This cover closes off the mains wiring on top of a polished stainless air unit and carries its power inlet and speed switch. From the centre of its footprint, four M4 threads lie at x = ±64, y = ±58 mm, and the wiring parts fill x = ±50, y = ±71 to a height of 36 mm; the C14 inlet (body 31 x 27 mm, ears 40 mm apart) faces -x at y = -39, 24 mm up, and the switch (10 mm bush, 3 mm locating peg 10 mm below it, four positions 30 degrees apart) faces +x at y = -38, 21 mm up. It must be earthed by an M4 screw, leave no live part within reach, stay under 60 mm high and stand wiping with alcohol; 2,000 are needed a year.

The cover matches the unit it sits on, so it is 304 stainless, 0.91 mm thick, laser cut and folded. It measures 110 x 148 mm and is 46 mm high. That leaves about 9 mm above the wiring for bent leads.

The two long walls end in 16 mm flanges with four 4.5 mm holes, so the screws are driven from above, outside the wiring. The end walls have no flanges. They widen to the full 110 mm and cover the corners without welding, and the cover can stand on one of them while it is wired. Slits of 1 to 1.5 mm stay open between them and the long walls: no finger gets in, but liquid can, so the cover is wiped with a damp cloth, never a dripping one.

The inlet's opening is 0.4 mm larger than its body. The switch has a 10.3 mm hole for its bush and a 3.4 mm hole for the peg, which stops it turning with the knob. Four marks, 5 mm long, are engraved round it 30 degrees apart, where printing would suffer from the alcohol. A 4.5 mm hole beside the switch takes the earth screw.

The part in CadQuery (millimetres):

```python
"""Control box."""

import cadquery as cq

SHEET, BEND_R = 0.91, 1
HEAVY = 1.52
SETBACK = SHEET + BEND_R
CLEAR = {3: 3.4, 4: 4.5, 5: 5.5, 6: 6.6}
BOX_W = 110
BOX_L = 148
BOX_H = 46
BOX_FLANGE = 16
BOX_SCREWS = [(x * (BOX_W / 2 + 9), y * 58) for x in (-1, 1) for y in (-1, 1)]
INLET_Y = -39
INLET_Z = 24
INLET_PITCH = 40
INLET_BODY = (31, 27)
SWITCH_Y, SWITCH_Z, SWITCH_STEP, SPEEDS, BUSH_D, PEG_AT = -38, 21, 30, 3, 10, (0, -10)
TICK_R, TICK_L = 15, 5  # radius and length of the marks for off, low, middle and high
BOX_STUD = (-6, 34)
INLET = cq.Plane((-BOX_W / 2, INLET_Y, INLET_Z), (0, -1, 0), (-1, 0, 0))
SWITCH = cq.Plane((BOX_W / 2, SWITCH_Y, SWITCH_Z), (0, 1, 0), (1, 0, 0))
inlet_ears = [(side * INLET_PITCH / 2, 0) for side in (-1, 1)]


def both_sides(*points):
    return [(-u, v) for u, v in reversed(points)] + list(points)


def at_bend(edge):
    """Whether a lengthwise edge lies at a bend, not at the rim of a flange."""
    return abs(edge.Center().x) < BOX_W / 2 + BOX_FLANGE / 2


def inside_bend(edge):
    return at_bend(edge) and SHEET / 2 < edge.Center().z < BOX_H - SHEET / 2


def outside_bend(edge):
    return at_bend(edge) and not SHEET / 2 < edge.Center().z < BOX_H - SHEET / 2


# top, side walls and flanges
w, rim = BOX_W / 2, BOX_W / 2 + BOX_FLANGE
upper = both_sides((w, BOX_H), (w, SHEET), (rim, SHEET))
lower = both_sides((w - SHEET, BOX_H - SHEET), (w - SHEET, 0), (rim, 0))
sides = (
    cq.Workplane("XZ")
    .polyline(upper + lower[::-1])
    .close()
    .extrude(BOX_L / 2 - SETBACK, both=True)
)
sides = sides.edges("|Y").filter(inside_bend).fillet(BEND_R)
sides = sides.edges("|Y").filter(outside_bend).fillet(SETBACK)

# top and end walls
ends = (
    cq.Workplane("XY")
    .box(BOX_W - 2 * SETBACK, BOX_L, BOX_H, centered=(True, True, False))
    .edges("|X and >Z")
    .fillet(SETBACK)
)
hollow = (
    cq.Workplane("XY")
    .box(BOX_W - 2 * SETBACK, BOX_L - 2 * SHEET, BOX_H - SHEET, centered=(True, True, False))
    .edges("|X and >Z")
    .fillet(BEND_R)
)
ends = ends.cut(hollow)

# the end walls widen to cover the corners, but for a 1 mm slit
corners = (
    cq.Workplane("XY")
    .rarray(1, BOX_L - SHEET, 1, 2)
    .box(BOX_W, SHEET, BOX_H - SETBACK - 1, centered=(True, True, False))
)
box = sides.union(ends).union(corners)

inlet = (
    cq.Workplane(INLET)
    .rect(INLET_BODY[0] + 0.4, INLET_BODY[1] + 0.4)
    .pushPoints(inlet_ears)
    .circle(CLEAR[3] / 2)
    .extrude(2 * SHEET, both=True)
)
switch = (
    cq.Workplane(SWITCH)
    .circle((BUSH_D + 0.3) / 2)
    .pushPoints([PEG_AT])
    .circle(CLEAR[3] / 2)
    .extrude(2 * HEAVY, both=True)
)
screws = (
    cq.Workplane("XY")
    .pushPoints(BOX_SCREWS)
    .circle(CLEAR[4] / 2)
    .extrude(2 * HEAVY, both=True)
)
bond = (
    cq.Workplane("YZ", origin=(BOX_W / 2, *BOX_STUD))
    .circle(CLEAR[4] / 2)
    .extrude(2 * HEAVY, both=True)
)
ticks = (
    cq.Workplane(SWITCH)
    .polarArray(TICK_R, 90 - SPEEDS / 2 * SWITCH_STEP, SWITCH_STEP, SPEEDS + 1, fill=False)
    .rect(TICK_L, 0.2)
    .extrude(-0.3)
)

result = box.cut(inlet).cut(switch).cut(screws).cut(bond).cut(ticks)
```
